A machine platform needs a long edge on each side that closes it and takes part in lifting it. The whole machine weighs about 20 kN. Measure from the front end, and down from the underside of the steel deck, which is 3,880 mm long.

Steel cross beams, 120 deep, butt on the inside at 150, 750, 1,670, 2,170, 3,030 and 3,730. Two steel fork tubes also end on the inside, at 987 and 1,887, centred 64 down. They are 180 x 100 outside and 168 x 88 inside with 6 mm corner radii, and forklift tines must pass into them. Lifting lugs, 20 thick, stand on the outside at 600 and 2,070, from 15 to 125 down. At both ends a closing plate, 12 thick, stands between the two long edges.

The floor is 260 below the deck's underside. Sixty a year, for use indoors.

Everything around this piece is welded steel, so I use S235 plate, laser-cut and painted with the platform. It runs the deck's full 3,880 mm. A depth of 130 mm covers the beams and gives the lugs' feet full backing, and it leaves 130 mm to the floor.

Thickness comes from lifting by the lugs, which are 1,470 mm apart. Half the machine, 10 kN, in the middle of that span gives 3.7 kN m. A 12 x 130 mm section has a modulus of 33,800 mm³, so it sees 109 MPa there even without help from the deck.

The two windows match the fork tubes' openings, 168 x 88 mm with the same corner radius, so tines find no step. Only 20 mm of plate remains above a window and 22 mm below, too little for the shear by itself. The deck and the tube welded round the back of the window must carry it past that place.

CAD program (CadQuery, mm):

```python
"""Side plate. x runs rearward, with the front end at x = -2000; y is the height over the floor, with the deck's underside at y = 260."""

import cadquery as cq

EDGE_BREAK = 0.3  # chamfer of cut edges

DECK_X = (-2000, 1880)
DECK_TOP = 270
DECK_THICK = 10
SKIRT, SKIRT_DEPTH = 12, 130
UNDER_DECK = DECK_TOP - DECK_THICK
FORK_XS, FORK_Z = (-1013, -113), 196

windows = (
    cq.Workplane("XY")
    .pushPoints([(x, FORK_Z) for x in FORK_XS])
    .rect(2 * 84, 2 * 44)
    .extrude(SKIRT)
    .edges("|Z")
    .fillet(6)
)

result = (
    cq.Workplane("XY", origin=(DECK_X[0], UNDER_DECK - SKIRT_DEPTH, 0))
    .box(DECK_X[1] - DECK_X[0], SKIRT_DEPTH, SKIRT, centered=False)
    .cut(windows)
    .faces("|Z")
    .edges()
    .chamfer(EDGE_BREAK)
)
```
